This part guards live meter terminals, opens by hand past upright for a screwdriver, and takes a utility's seal wire. Measured from its hinge axis, the housing's top is 2.7 mm up and its side 18.4 out; the bay is 30 mm wide, with blind 3 mm hinge holes in both end walls, 2.5 deep, which close round the part at assembly. A 1 mm wall has its outer face 16.6 out, with an opening 6 mm wide from 10.4 to 12.8 below the axis to latch in, and the sill beneath is 13.5 below. A block 4.8 mm inboard, as high as the housing, stops the swing. In each end wall a wire entry, 2.55 to 8.05 mm below the axis and reaching 13.9 out, leaves a bar over it for the seal wire to go round. Plastic must be V-0; 100,000 a year.

An L-shaped shell closes the top and side of the bay. It is injection moulded in PC V0, which is tough enough for a latch that flexes. The wall is 1.4 mm and the width 29.6 in the 30 mm bay. Pins of 2.8 mm, 2.6 long, turn in the 3 mm holes; since the housing closes round them, nothing has to snap in. The part swings to 118° before it rests on the block.

The latch is a tongue about 9 mm wide between two slits in the skirt. Its barb, 5 mm wide, reaches 1.1 mm past the wall's outer face into the opening. A 1.2 mm gap under the tongue lets a fingernail pull it out.

An opening above the barb runs up through the top, so mould steel can form the barb's upper face without a slide. Two 2 mm holes take the seal wire.

The model, in FreeCAD:

```python
"""Cover."""

from math import radians, tan
import FreeCAD as App
import Part
from FreeCAD import Vector

DRAFT = 0.7  # on the deep walls of all mouldings
SLOPE = tan(radians(DRAFT))
PLAY, LEAD_IN = 0.1, 0.5  # a side, between moulded pieces; chamfer where they find each other
WIDTH = 62
HEIGHT = 78
ROOT_R = 0.4
BAY = 15  # half the width of the cover's bay
SILL_Z = 61.8
KEEPER_X = 29.2
CATCH_Z = 64.9
COVER_L, COVER_PROUD, COVER_R = 20.7, 0.2, 0.7
COVER_T, COVER_W = 1.4, 2 * BAY - 0.4
HINGE_X = 12.6
HINGE_Z = 75.3
PIN_D, PIN_L, LUG_R, LUG_T, RIB_L = 2.8, 2.6, 1.8, 1.5, 14
LATCH_W, SLIT_W, NAIL_GAP, BARB_W, BARB, OPENING_W = 9, 1.2, 1.2, 5, 1.1, 1.8
SEAL_X, SEAL_Y, SEAL_D = 12, 11, 2  # holes for a seal wire, which goes round the case's bar over a wire entry
NOSE_H = 0.4
COVER_TOP = HEIGHT + COVER_PROUD - HINGE_Z  # these five from the hinge
COVER_OUT = WIDTH / 2 - HINGE_X
COVER_LOW = SILL_Z + BAY * SLOPE - HINGE_Z
BARB_TOP = CATCH_Z - PLAY - HINGE_Z
LATCH_ROOT = COVER_TOP - COVER_T - ROOT_R - PLAY


def prism(points, direction):
    """The polygon through the points, extruded."""
    return Part.Face(Part.makePolygon(points + points[:1])).extrude(direction)


def drafted(x_min, x_max, width, start, end, slope=SLOPE):
    """The rectangle extruded from one height to another, narrowing by the slope (widening if it is negative)."""
    inset, half = (end - start) * slope, width / 2
    wedge = Part.makeWedge(x_min, start, -half, -half + inset, x_min + inset,
                           x_max, end, half, half - inset, x_max - inset)
    return wedge.rotated(Vector(0, 0, 0), Vector(1, 0, 0), 90)


def cover_block():
    """The cover's outside, about its hinge, with X outward."""
    length = COVER_L + 2 * (COVER_TOP - COVER_LOW) * SLOPE
    return drafted(COVER_OUT - length, COVER_OUT, COVER_W, COVER_LOW, COVER_TOP)


def barb_opening():
    """Runs from the barb up through the cover's top, for the steel that forms the barb."""
    x = COVER_OUT - COVER_T - (BARB_TOP - COVER_LOW) * SLOPE
    return drafted(x - OPENING_W, x, BARB_W, BARB_TOP, COVER_TOP, -SLOPE)


under, inside, edge = COVER_TOP - COVER_T, COVER_OUT - COVER_T, COVER_W / 2 - PLAY * 2
cover = cover_block()
cover = cover.makeFillet(COVER_R, [e for e in cover.Edges
                                   if e.CenterOfMass.z > COVER_TOP - 0.001 and e.CenterOfMass.x > COVER_OUT - 1])
hollow = prism([Vector(-COVER_L, -COVER_W, COVER_LOW),
                Vector(inside, -COVER_W, COVER_LOW),
                Vector(inside - (under - COVER_LOW) * SLOPE, -COVER_W, under),
                Vector(-COVER_L, -COVER_W, under)], Vector(0, 2 * COVER_W, 0))
hollow = hollow.makeFillet(ROOT_R, [e for e in hollow.Edges
                                    if e.CenterOfMass.z > under - 0.001 and e.CenterOfMass.x > inside - 1])
cover = cover.cut(hollow)

# Hinge lugs, which run out in ribs, and pins
rise = (under + LUG_R) / RIB_L
x = 2 * rise * LUG_R / (1 + rise ** 2)  # where the rib's lower side leaves the round of the lug
start, end = Vector(-LUG_R, -edge, 0), Vector(x, -edge, rise * x - LUG_R)
arc = Part.Arc(start, Vector(0, -edge, -LUG_R), end).toShape()
sides = Part.makePolygon([end,
                          Vector(RIB_L, -edge, under),
                          Vector(RIB_L, -edge, under + PLAY),
                          Vector(-LUG_R, -edge, under + PLAY),
                          start])
lug = Part.Face(Part.Wire([arc] + sides.Edges)).extrude(Vector(0, LUG_T, 0))
pin = Part.makeCylinder(PIN_D / 2, PIN_L, Vector(0, -edge, 0), Vector(0, -1, 0))
pin = pin.makeChamfer(LEAD_IN, [min(pin.Edges, key=lambda e: e.CenterOfMass.y)])
lug = lug.fuse(pin)
cover = cover.fuse([lug, lug.mirror(Vector(0, 0, 0), Vector(0, 1, 0))]).removeSplitter()
for y in (-SEAL_Y, SEAL_Y):
    cover = cover.cut(Part.makeCylinder(SEAL_D / 2, COVER_T, Vector(SEAL_X, y, under)))

# Latch: a tongue between two slits, with a gap for a fingernail under it and a barb behind
cover = cover.cut(barb_opening())
nose, low = KEEPER_X - BARB - HINGE_X, COVER_LOW + NAIL_GAP
barb = prism([Vector(inside + PLAY, -BARB_W / 2, low),
              Vector(inside + PLAY, -BARB_W / 2, BARB_TOP),
              Vector(nose, -BARB_W / 2, BARB_TOP),
              Vector(nose, -BARB_W / 2, BARB_TOP - NOSE_H)], Vector(0, BARB_W, 0))
cover = cover.fuse(barb).removeSplitter()
back, depth = COVER_OUT - 2 * COVER_T, 3 * COVER_T
top = SLIT_W / 2
bottom = top + (LATCH_ROOT - COVER_LOW) * SLOPE
for y in (-(LATCH_W + SLIT_W) / 2, (LATCH_W + SLIT_W) / 2):
    cover = cover.cut(prism([Vector(back, y - bottom, COVER_LOW),
                             Vector(back, y + bottom, COVER_LOW),
                             Vector(back, y + top, LATCH_ROOT),
                             Vector(back, y - top, LATCH_ROOT)], Vector(depth, 0, 0)))
cover = cover.cut(Part.makeBox(depth, LATCH_W + SLIT_W, NAIL_GAP,
                               Vector(back, -(LATCH_W + SLIT_W) / 2, COVER_LOW)))

result = cover.removeSplitter()
Part.show(result)
```
